Job: the mouth of a vacuum screwdriver, which holds an M4 x 9 pan-head screw upright while the arm carries it to its hole. The head is 8.0 mm across and 3.1 mm high.

Heights count upward from the mouth. The screw's head rests with its underside at 10 mm, sucked up against a bit 3.94 mm across. In driving, the mouth stands on the product and the bit pushes the screw down through it. A spring presses the mouth on with up to 8 N.

From above comes a hollow sleeve with a male M8 x 0.75 thread, which ends at 48 mm. A lock nut on the same thread has its underside at 56 mm. Air is drawn up round the bit.

A screw passes every 8 s over two shifts, and the mouth lands on metal each time. 50 a year.

Screw heads scrape through the bore and the mouth lands on metal every few seconds, so wear decides the material. I turn the nozzle from stainless 420, tap it, and harden it to 48 HRC.

It is 11 mm outside and 56 mm long, from the mouth to the lock nut. The lower bore is 8.2 mm. That leaves 0.1 mm round the head, which keeps the screw upright and lets little air past, so the suction holds. At 0.06 MPa below the outside air, the head is held with about 3 N.

This bore runs 15 mm up, just past the top of the resting head at 13.1 mm. Above it the bore narrows to 7.2 mm, because 8.2 mm would leave no metal for the M8 thread. The bit and the air still pass.

The thread is M8 x 0.75, 10 mm deep, of which the sleeve fills 8 mm. Outside, the mouth has a 0.8 mm chamfer, which leaves a ring 0.6 mm wide to stand on the product.

CAD program (FreeCAD, mm):

```python
"""Nozzle for M4 screws; the head is sucked up against the bit. z points up, and the mouth lies at z = -116."""

import FreeCAD as App
import Part
from FreeCAD import Vector

LEAD_IN = 0.4
NOZZLE_Z = (-60, -116)
NOZZLE_BORE = 8.2
NOZZLE_CORE, NOZZLE_MOUTH = 7.2, 15


def turned(*corners):
    """A profile of (diameter, z), revolved."""
    points = [Vector(d / 2, 0, z) for d, z in corners]
    profile = Part.Face(Part.makePolygon(points + points[:1]))
    return profile.revolve(Vector(0, 0, 0), Vector(0, 0, 1), 360)


(top, tip), bore = NOZZLE_Z, NOZZLE_BORE
throat = [(bore, tip + NOZZLE_MOUTH), (NOZZLE_CORE, tip + NOZZLE_MOUTH + 0.5)]
blind_hole = [(NOZZLE_CORE, top - 10), (8, top - 10), (8, top)]
nozzle = turned(
    (11 - 2 * LEAD_IN, top),
    (11, top - LEAD_IN),
    (11, tip + 0.8),
    (11 - 2 * 0.8, tip),
    (bore, tip),
    *throat,
    *blind_hole,
)

result = nozzle
Part.show(result)
```
